Each end of a small motor's laminated stator needs an insulator that carries the coil ends over the steel, 10,000 a year for 5,000 motors. The stack is Ø60 with a Ø31 bore and twelve teeth 4 wide; its slots, with R0.5 corners and mouths 2 wide, run between flats 16.6 and 26 out along each tooth; it has three Ø1.7 holes on Ø55.5 at 60°, 180° and 300° from the middle of a tooth, and its slot liners stand 2 out; every tooth gets 90 turns of 0.4 mm enamelled wire between radii 17.1 and 25.5. At the rear end only, 24 knurled pins of Ø0.8 x 7 stand 27.1 out along each tooth and 2.2 either side of its centre line, and join the coils to a 1 mm ring board whose underside lies 7.4 above the stack and which has 2.2 wide notches at 45°, 165° and 255°; the housing's bore is Ø59, and everything is potted in epoxy.

One moulding serves both ends; the front one simply goes without pins and board. I use flame-retardant PBT-GF30 in a two-plate mould that parts on the stack's face.

Over each tooth the wire runs on a saddle 2.8 high with R0.8 edges, which clears the liners. Tabs 4.2 high at the tooth tips keep the coils out of the bore. Behind each tooth a block 5.4 high takes two pins in Ø0.79 holes, 3.4 deep. The pins then stand 3.6 out: room for the wrapped wire, the board and 0.6 for solder.

The outer rim is Ø57, 1 clear of the housing, and carries the board at 7.4. It drops to 5.4 over 8 mm at every tooth, to let the wire reach its pins and the resin flow in. Three lugs 2 wide fit the board's uneven notches, so the board goes on one way only. The pegs are Ø1.4 at most: their 0.3 play absorbs moulding scatter, and the liners do the centring.

The model, in CadQuery:

```python
"""End insulator."""

from math import cos, radians, sin, tan
import cadquery as cq

DRAFT = 0.5  # degrees
SLOTS = 12
STATOR_BORE = 31
TOOTH_W = 4
TIP_X = 16.6
YOKE_X = 26
SLOT_MOUTH = 2
SLOT_R = 0.5
PEG_PCD = 55.5
PEG_D = 1.4
PEG_L = 2
PEG_ANGLES = (60, 180, 300)
SLOT_PITCH = 360 / SLOTS
INSULATOR_D, INSULATOR_BORE, INSULATOR_T, RIM_T, RIM_H, TAB_H = 57, 31.4, 1.2, 1.4, 7.4, 4.2
SADDLE_H, SADDLE_R, PIN_BLOCK_W, PIN_BLOCK_H, RIM_GAP = 2.8, 0.8, 6.8, 5.4, 8
LUG_ANGLES = (45, 165, 255)
BOARD_LUG_W = 2
PIN_X = 27.1
PIN_Y = 2.2
PIN_D = 0.8
PIN_IN = 3.4
PIN_FIT = 0.01
BOARD_T = 1


def polar(r, angle):
    return r * cos(radians(angle)), r * sin(radians(angle))


def lean(depth, angle=DRAFT):
    return depth * tan(radians(angle))


PEGS = [polar(PEG_PCD / 2, angle) for angle in PEG_ANGLES]


def all_round(piece, start=0.0):
    """Copies of a piece about Z, one to each slot pitch, the first turned by start."""
    copies = [
        body.rotate(cq.Vector(0, 0, 0), cq.Vector(0, 0, 1), start + k * SLOT_PITCH)
        for k in range(SLOTS)
        for body in piece.vals()
    ]
    return cq.Workplane(obj=cq.Compound.makeCompound(copies))


def beside_tooth(x, y):
    """A point beside a tooth, in the frame of the slot that follows it."""
    c, s = polar(1, SLOT_PITCH / 2)
    return x * c + y * s, y * c - x * s


def slot_corners():
    lip = (TIP_X - SLOT_MOUTH / 2 * sin(radians(SLOT_PITCH / 2))) / cos(radians(SLOT_PITCH / 2))
    inside = STATOR_BORE / 2 - 1
    half = [
        (inside, -SLOT_MOUTH / 2),
        (lip, -SLOT_MOUTH / 2),
        beside_tooth(TIP_X, TOOTH_W / 2),
        beside_tooth(YOKE_X, TOOTH_W / 2),
    ]
    return [*half, (YOKE_X / cos(radians(SLOT_PITCH / 2)), 0), *[(u, -v) for u, v in half[::-1]]]


def make_wall():
    rim, top = INSULATOR_D / 2, RIM_H + BOARD_T
    wall = (
        cq.Workplane("XZ")
        .polyline([
            (rim - RIM_T, 0),
            (rim, 0),
            (rim - lean(top), top),
            (rim - RIM_T + lean(top), top),
            (rim - RIM_T, INSULATOR_T),
        ])
        .close()
        .revolve(360, (0, 0, 0), (0, 1, 0))
    )
    board = cq.Workplane("XY", origin=(0, 0, RIM_H)).circle(rim + 1).extrude(BOARD_T)
    for angle in LUG_ANGLES:
        lug = (
            cq.Workplane("XY", origin=(0, 0, RIM_H))
            .moveTo(rim, 0)
            .rect(4 * RIM_T, BOARD_LUG_W)
            .extrude(BOARD_T)
            .rotate((0, 0, 0), (0, 0, 1), angle)
        )
        board = board.cut(lug)
    # The rim is low at each tooth, where the wire is wrapped round its pins and the resin gets through.
    gap = (
        cq.Workplane("YZ", origin=(YOKE_X, 0, 0))
        .polyline([
            (-RIM_GAP / 2, PIN_BLOCK_H),
            (RIM_GAP / 2, PIN_BLOCK_H),
            (RIM_GAP / 2 + 0.2, top),
            (-RIM_GAP / 2 - 0.2, top),
        ])
        .close()
        .extrude(rim - YOKE_X + 1)
    )
    return wall.cut(board).cut(all_round(gap))


def make_tooth():
    saddle = (
        cq.Workplane("YZ", origin=(TIP_X - 0.3, 0, 0))
        .moveTo(0, SADDLE_H / 2)
        .rect(TOOTH_W, SADDLE_H)
        .extrude(YOKE_X - TIP_X + 0.6)
        .edges("|X and >Z")
        .fillet(SADDLE_R)
    )
    block_l = INSULATOR_D / 2 - YOKE_X - RIM_T / 2
    block = (
        cq.Workplane("XY", origin=(0, 0, INSULATOR_T))
        .moveTo(YOKE_X + block_l / 2, 0)
        .rect(block_l, PIN_BLOCK_W)
        .extrude(PIN_BLOCK_H - INSULATOR_T, taper=DRAFT)
    )
    return saddle.union(block)


def make_end_insulator():
    """Both ends take the same moulding; only the rear one has pins in its blocks and the board on its rim."""
    bore = INSULATOR_BORE / 2
    slot = (
        cq.Workplane("XY")
        .polyline(slot_corners())
        .close()
        .extrude(INSULATOR_T)
        .edges("|Z")
        .filter(lambda e: e.Center().x > 20 or abs(e.Center().y) > SLOT_MOUTH / 2 + 0.5)
        .fillet(SLOT_R)
    )
    tabs = (
        cq.Workplane("XY", origin=(0, 0, INSULATOR_T))
        .polygon(SLOTS, 2 * TIP_X / cos(radians(SLOT_PITCH / 2)))
        .extrude(TAB_H - INSULATOR_T)
        .polarArray(TIP_X, 0, 360, SLOTS)
        .rect(4, SLOT_MOUTH)
        .cutBlind(TAB_H - INSULATOR_T)
        .rotate((0, 0, 0), (0, 0, 1), SLOT_PITCH / 2)
    )
    pin_holes = (
        cq.Workplane("XY", origin=(0, 0, PIN_BLOCK_H))
        .pushPoints([(PIN_X, PIN_Y), (PIN_X, -PIN_Y)])
        .circle((PIN_D - PIN_FIT) / 2)
        .extrude(-PIN_IN)
    )
    insulator = (
        cq.Workplane("XY")
        .circle((INSULATOR_D - RIM_T) / 2)
        .extrude(INSULATOR_T)
        .cut(all_round(slot, SLOT_PITCH / 2))
        .union(tabs)
        .cut(cq.Workplane(obj=cq.Solid.makeCone(bore, bore + lean(TAB_H), TAB_H)))
        .union(make_wall())
        .union(all_round(make_tooth()))
        .cut(all_round(pin_holes))
    )
    for x, y in PEGS:
        peg = cq.Solid.makeCone(PEG_D / 2 - 0.1, PEG_D / 2, PEG_L, cq.Vector(x, y, -PEG_L))
        insulator = insulator.union(cq.Workplane(obj=peg))
    return insulator


result = make_end_insulator()
```
